This part carries the turning head of a manipulator on its fixed column. Heights run downward from the face where the spindle's flange meets the head.

- The spindle's flange is 200 mm across and ends at 20.
- Two taper roller bearings, 70 × 110 × 25, sit with the backs of their outer rings at 61 and 156. The lower ring ends at 175.
- A shaft seal, 85 × 110 × 12, fills the upper mouth and ends at 34. A cap of 110 is pressed 7 deep into the lower mouth.
- The joint to the column lies at 128.6, on six sleeves of 30 mm round M12 bolts, on a 176 circle at 30°, 90° and so on.
- The column's flange lies from 137.2 to 149.9. Its bore of 123.4 runs on through a neck down to 189.9.

The load is 3.4 kN·m from any side and about 5 kN down. The bearings must be greased from outside. We need 50 a year.

The bearings need two round seats in line, so the housing is turned from S355 hollow bar. Both seats are 109.97 mm, a tight fit for the outer rings. A 100 mm bore between them leaves the shoulders at 61 and 156.

The body is 139.7 mm across. The rim is 210 mm, which covers the sleeves out to 206, and 12 mm thick. The moment pulls the hardest-loaded bolt with 4 × 3,400 / (6 × 0.176) = 12.9 kN. That bends the rim with about 90 MPa where its R5 root ends.

Below the rim a 123 mm spigot reaches 11.7 mm into the column's flange and centres the housing. It then steps down to 120 mm, so that only this short length has to fit closely. The lower end is at 184, so the pressed cap stops 2 mm short of the bearing ring.

An M6 side hole at 88 takes a grease nipple between the bearings, above the rim, where a grease gun can reach it.

The model, in build123d:

```python
"""Slew housing."""

import math
from collections import namedtuple
from build123d import *

PLATE_8 = 7.94
PLATE_13 = 12.7
CLEAR = {4: 4.5, 5: 5.5, 6: 6.6, 8: 9, 10: 11, 12: 13.5, 16: 18}  # clearance holes
COLUMN_D = 139.7
BRAKE_LEN = 65
BRAKE_WH = 8
BRAKE_GAP = 2
LINING_T = 4
SHOE_H = 15
BRAKE_REACH = BRAKE_GAP + LINING_T + SHOE_H + BRAKE_WH + BRAKE_LEN
BASE_T = PLATE_13
DISC_T = PLATE_8
SLEW_BLOCK_T = 22.225
DISC_FLOAT = 0.6
DISC_ROOM = DISC_T + DISC_FLOAT
Taper = namedtuple("Taper", "name bore od t b cw corner roller n angle grams")
Hub = namedtuple("Hub", "bearing flange_d flange_t root bolt circle angles seal_d seal_w body_d shoulder second face end "
                        "rim_d rim_root rim_circle nut_d nut_t pitch disc_d sleeve port_angle")
SIX = tuple(range(30, 360, 60))
SLEW_FACE = BRAKE_REACH + BASE_T + SLEW_BLOCK_T - DISC_FLOAT / 2
SLEW_HUB = Hub(Taper("32014", 70, 110, 25, 25, 19, 1.5, 9.8, 25, 16, (270, 570)),
               flange_d=200, flange_t=20, root=5, bolt=12, circle=176, angles=SIX, seal_d=85, seal_w=12, body_d=COLUMN_D, shoulder=100,
               second=156, face=SLEW_FACE, end=184, rim_d=210, rim_root=5, rim_circle=176, nut_d=92, nut_t=15, pitch=2, disc_d=270,
               sleeve=30, port_angle=-60)
HUB_GAP = 2
RIM_T = 12
SLEW_SPIGOT = 123
SLEW_NOSE = 120
BORE_TIGHT = 0.03
SLEW_PORT_Z = 88
HIGH = (Align.CENTER, Align.CENTER, Align.MAX)


def polar(radius, degrees):
    return radius * math.cos(math.radians(degrees)), radius * math.sin(math.radians(degrees))


def bolt_circle(diameter, angles):
    return [polar(diameter / 2, a) for a in angles]


def facing(x, y, z, way):
    """A place at x, y, z whose z axis points along way."""
    z_dir, across = Vector(way), Vector(0, 1, 0) if abs(way[0]) > 0.9 else Vector(1, 0, 0)
    return Plane((x, y, z), across - z_dir * across.dot(z_dir), z_dir).location


def half_section(points):
    """Half the section of a round piece, as (r, z) corners. A third number breaks that corner: a chamfer, or if negative a radius."""
    with BuildSketch() as section:
        Polygon(*[p[:2] for p in points], align=None)
        for r, z, size in (p for p in points if len(p) > 2):
            corner = section.vertices().sort_by_distance((r, z, 0))[0]
            chamfer(corner, size) if size > 0 else fillet(corner, -size)
    return Plane.XZ * section.sketch


def first_seat(hub):
    """Where the back of the inner ring nearest the flange lies."""
    return hub.flange_t + HUB_GAP + hub.seal_w + 2


def nut_seat(hub):
    return hub.second + hub.bearing.t


def housing_bore(hub):
    """The two seats, and the shoulder between them, from the far end back to the seal's mouth."""
    seat, near = (hub.bearing.od - BORE_TIGHT) / 2, first_seat(hub) + hub.bearing.t
    return [(seat, hub.end, 1), (seat, hub.second), (hub.shoulder / 2, hub.second), (hub.shoulder / 2, near),
            (seat, near), (seat, hub.flange_t + HUB_GAP, 1)]


def side_port(hub):
    z = SLEW_PORT_Z if hub is SLEW_HUB else nut_seat(hub) + hub.nut_t / 2
    return facing(*polar(hub.body_d / 2, hub.port_angle), z, (*polar(1, hub.port_angle), 0))


def flanged_housing(hub, angles, spigot):
    with BuildPart() as housing:
        revolve(half_section([(hub.body_d / 2, hub.flange_t + HUB_GAP, 1), (hub.body_d / 2, hub.face - RIM_T, -hub.rim_root),
                              (hub.rim_d / 2, hub.face - RIM_T, 1), (hub.rim_d / 2, hub.face, 1),
                              *spigot, *housing_bore(hub)]), Axis.Z)
        with Locations(*[(x, y, hub.face) for x, y in bolt_circle(hub.rim_circle, angles)]):
            Cylinder(CLEAR[hub.bolt] / 2, RIM_T, align=HIGH, mode=Mode.SUBTRACT)
        with Locations(side_port(hub)):
            Cylinder(6 / 2, hub.body_d / 2, align=HIGH, mode=Mode.SUBTRACT)  # M6
    return housing.part


# the lower bearing lies inside the column
pilot_end = SLEW_FACE + DISC_ROOM + PLATE_13 - 1

result = flanged_housing(SLEW_HUB, SIX, [(SLEW_SPIGOT / 2, SLEW_FACE), (SLEW_SPIGOT / 2, pilot_end, 1), (SLEW_NOSE / 2, pilot_end),
                                       (SLEW_NOSE / 2, SLEW_HUB.end, 1)])
```
